Four coils of a servo motor work in parallel as one phase, fed by one lead. A conductor has to join them. There are three phases, stacked along the axis and each turned 30° from the last; one part must serve all three, 9,000 a year.

- Coil ends: 1.06 mm copper wires along the axis, at x = 54, y = +4 mm, repeated every 90°; welded.
- Foreign coil ends stand at x = 54, y = ±4 mm in all the other 30° positions, and at y = −4 mm beside its own. Keep 3 mm away.
- Lead: 4 mm² strand, arriving along the axis at 58.5 mm radius, 15° on from the x axis.
- Seat: an insulating tray with a centring step, 83.7 mm diameter, 1.2 mm high.
- Earthed housing: bore 128 mm.
- 23 A rms lasting, 60 A peak; 130 °C, in resin.

With 9,000 identical pieces a year a stamping die pays: holes at the first station, window and outline at the second. Flat copper of 1.2 mm matches the step, and a bore of 84 mm centres on it.

The band, from 84 to 96 mm diameter, has 7.2 mm² of section. Even if the whole 23 A went round one side, it would carry 3.2 A/mm².

Four tabs 3.8 mm wide end in 1.2 mm holes for the coil wires. A wider tongue, 5.8 mm, takes the stripped lead in a 2.8 mm hole. It lies midway between two teeth, where it passes the foreign wires with over 6 mm to spare. Its tip reaches 61.4 mm radius and leaves 2.6 mm of resin to the housing.

The tabs repeat every 90° and the wires every 30°, so turning the same ring by 30° finds the next phase.

The part in CadQuery (millimetres):

```python
"""Phase ring."""

import cadquery as cq

SLOTS = 12
SLOT_PITCH = 360 / SLOTS
TAIL_R = 54
TAIL_SIDE = 4
BUS_OD, BUS_ID, BUS_T, BUS_TAB_W, BUS_HOLE = 96, 84, 1.2, 3.8, 1.2
TERMINAL_R, TERMINAL_W, TERMINAL_HOLE, TERMINAL_ANGLE = 58.5, 5.8, 2.8, SLOT_PITCH / 2  # the hole takes the stripped end of a 4 mm2 lead


def bus_ring(tabs, side, terminal):
    """A flat copper ring with a tab for each coil end that it takes."""
    reach = TAIL_R - BUS_OD / 2 + 3
    ring = cq.Workplane("XY").circle(BUS_OD / 2).circle(BUS_ID / 2).extrude(BUS_T)
    for i in range(tabs):
        plane = cq.Workplane("XY").transformed(rotate=(0, 0, i * 360 / tabs))
        tab = (
            plane.center(TAIL_R - reach / 2, side * TAIL_SIDE)
            .slot2D(reach + BUS_TAB_W, BUS_TAB_W)
            .extrude(BUS_T)
        )
        hole = plane.center(TAIL_R, side * TAIL_SIDE).circle(BUS_HOLE / 2).extrude(BUS_T)
        ring = ring.union(tab).cut(hole)
    if terminal:
        plane = cq.Workplane("XY").transformed(rotate=(0, 0, TERMINAL_ANGLE))
        lug = (
            plane.center((TERMINAL_R + BUS_OD / 2 - 2) / 2, 0)
            .slot2D(TERMINAL_R - BUS_OD / 2 + 2 + TERMINAL_W, TERMINAL_W)
            .extrude(BUS_T)
        )
        hole = plane.center(TERMINAL_R, 0).circle(TERMINAL_HOLE / 2).extrude(BUS_T)
        ring = ring.union(lug).cut(hole)
    return ring


result = bus_ring(SLOTS // 3, 1, True)
```
